A child opens this door at the rear of a toy drone to take out the cell, without tools. It must stay shut in a crash.

Datum: craft's centre, y to the rear, z up from the ground. The doorway runs from x = -19.3 to 19.3 and from a sill at z = 67.2 to the upper shell at z = 87. The sill ends at y = 41.6; behind it the doorway is open down to the craft's underside at z = 66. Upright 2.3 mm holes at (-17.5, 42.8) take a hinge: the lower in a lug 4.4 mm wide that ends at z = 68.5, the upper from z = 87 to 89.3. The shell closes after the door is in. The jamb at x = 19.3 has its inner face at y = 41.

The cell is 25 mm wide and ends at y = 36.6. A foam pad 6 mm thick, glued to your door, should press it by 1 mm, with under 2 N. The floor has a thumb notch from y = 24 to the rear, bounded by 29 mm arcs about the hinge and its mirror image; close it too. Let it open at least 130 degrees; beside the cell there's room forward to y = 29. 100,000 a year.

The pad fixes the plate's inner face: 36.6 + 6 - 1 gives y = 41.6. The plate is 1.2 mm of ABS with a rib along its top edge. Hinge pins of 2 mm are moulded on, since the shells close round them.

The latch must yield to a finger but not to the cell. It is a U, 1 mm thick, that reaches 13 mm into the craft beside the cell. Its outer leg carries a hook that overlaps the jamb by 0.8 mm and lies 0.3 mm behind it. The hook's face is square, so a push from inside can't cam it free. A tab stands 3 mm outside the door to press it.

If only the outer leg bent, over about 10.4 mm, its strain would be 1.5 × 1 × 0.8/10.4² = 1.1 %, which ABS bears repeatedly. The U's other leg shares the bending.

A foot 1.2 mm thick at the plate and 0.9 mm at its front edge fills the thumb notch with 0.3 mm of play. Its side is an arc about the hinge, so it swings out freely.

The part in CadQuery (millimetres):

```python
"""Battery door. A ribbed plate on upright pins. Its U-shaped latch hooks square behind the jamb, so that a push from inside can't open it; a tab presses it free"""

import math
import cadquery as cq

SEAM = 87
WALL = 0.9
SHUT_OFF = 3  # where steel meets steel in the moulds
BELLY = 66
FLOOR = BELLY + WALL
HINGE_X, HINGE_Y, PIN_D, KNUCKLE_D, LUG_D = -17.5, 42.8, 2, 3, 4.4  # the door swings sideways, and so stays open
DOOR_T = 1.2
DOOR_GAP = 0.2
DOOR_Y, SILL_Z, LUG_Z = HINGE_Y - DOOR_T, FLOOR + 0.3, BELLY + 2.5
JAMB_X = 19.3
JAMB_Y = 41
LATCH_T, LATCH_Y, LATCH_X, HOOK, TAB_L = 1, 29.8, 13.5, 0.8, 3
NOTCH_R, NOTCH_Y = 29, 24  # a thumb's notch under the cell, shut by the door's foot


def lean(length, degrees):
    return abs(length) * math.tan(math.radians(degrees))


def across_bay(x0, x1, z0, z1, y):
    return cq.Wire.makePolygon([cq.Vector(x0, y, z0), cq.Vector(x1, y, z0), cq.Vector(x1, y, z1), cq.Vector(x0, y, z1)], close=True)


def thumb_notch(height, gap=0):
    """Its sides are arcs about the hinge and its mirror image, so that the door's foot swings out of it"""
    y0, y1 = NOTCH_Y + gap, HINGE_Y - 0.4
    plan = cq.Workplane("XY", origin=(0, 0, BELLY))
    notch = plan.center(0, (y0 + y1) / 2).rect(2 * JAMB_X, y1 - y0).extrude(height)
    for side in (1, -1):
        swing = cq.Workplane("XY", origin=(side * HINGE_X, HINGE_Y, BELLY)).circle(NOTCH_R - gap).extrude(height)
        notch = notch.intersect(swing)
    return notch


def latch_band():
    """The height that the latch keeps to, as it tapers into the body."""
    low, high, less = SILL_Z + DOOR_GAP, SEAM - DOOR_GAP, lean(HINGE_Y - LATCH_Y + 1, SHUT_OFF)
    return cq.Solid.makeLoft([
        across_bay(LATCH_X - 1, JAMB_X + 4, low, high, HINGE_Y),
        across_bay(LATCH_X - 1, JAMB_X + 4, low + less, high - less, LATCH_Y - 1),
    ], True)


top, edge, catch, root = SEAM - DOOR_GAP, JAMB_X - 0.3, JAMB_Y - 0.3, LATCH_X + LATCH_T
bend = LATCH_X + 0.2 + 3 * LATCH_T
latch = [(LATCH_X, HINGE_Y), (LATCH_X + 0.2, LATCH_Y), (bend - 0.1, LATCH_Y), (edge - 0.7, catch - 3.3), (JAMB_X + HOOK, catch - 0.4), (JAMB_X + HOOK, catch), (edge, catch), (edge - 0.05, HINGE_Y),
         (edge - LATCH_T, HINGE_Y), (edge - LATCH_T - 0.05, catch), (bend - LATCH_T + 0.1, LATCH_Y + LATCH_T), (root + 0.2, LATCH_Y + LATCH_T), (root, HINGE_Y)]
door = cq.Workplane("XY", origin=(0, 0, BELLY)).polyline(latch).close().extrude(SEAM - BELLY).intersect(cq.Workplane(obj=latch_band()))

tab = cq.Solid.makeLoft([
    across_bay(edge - LATCH_T + less, edge - 0.05 - less, BELLY + 5 + 20 * less, top - 4 - 20 * less, y)
    for y, less in ((HINGE_Y, 0), (HINGE_Y + TAB_L, 0.04))
], True)

clear = HINGE_X + LUG_D / 2 + DOOR_GAP
plate = (
    cq.Workplane("XZ", origin=(0, DOOR_Y, 0))
    .polyline([(clear, BELLY), (LATCH_X + 0.3, BELLY), (LATCH_X + 0.3, top), (HINGE_X, top), (HINGE_X, LUG_Z), (clear, LUG_Z)])
    .close()
    .extrude(-DOOR_T)
)

r, pin = KNUCKLE_D / 2, PIN_D / 2
pins = (
    cq.Workplane("XZ", origin=(HINGE_X, HINGE_Y, 0))
    .polyline([(0, BELLY + 0.2), (pin - 0.3, BELLY + 0.2), (pin, BELLY + 0.5), (pin, LUG_Z), (r, LUG_Z), (r, top), (pin, top), (pin, SEAM + 1.7), (pin - 0.3, SEAM + 2), (0, SEAM + 2)])
    .close()
    .revolve(360, (0, 0, 0), (0, 1, 0))
)

rib = cq.Solid.makeLoft([
    across_bay(HINGE_X + 1.6 + more, LATCH_X + 0.3, top - 1.1 + less, top - 0.1 - less, y)
    for y, less, more in ((DOOR_Y, 0, 0), (DOOR_Y - 3, 0.05, 2))
], True)

foot = (
    cq.Workplane("YZ")
    .polyline([(DOOR_Y, BELLY), (DOOR_Y, SILL_Z), (NOTCH_Y, SILL_Z - 0.16), (NOTCH_Y, BELLY + 0.16)])
    .close()
    .extrude(JAMB_X, both=True)
    .intersect(thumb_notch(SILL_Z - BELLY, 0.3))
)

result = (
    door.union(cq.Workplane(obj=tab))
    .union(plate)
    .union(pins)
    .union(cq.Workplane(obj=rib))
    .union(foot)
)
```
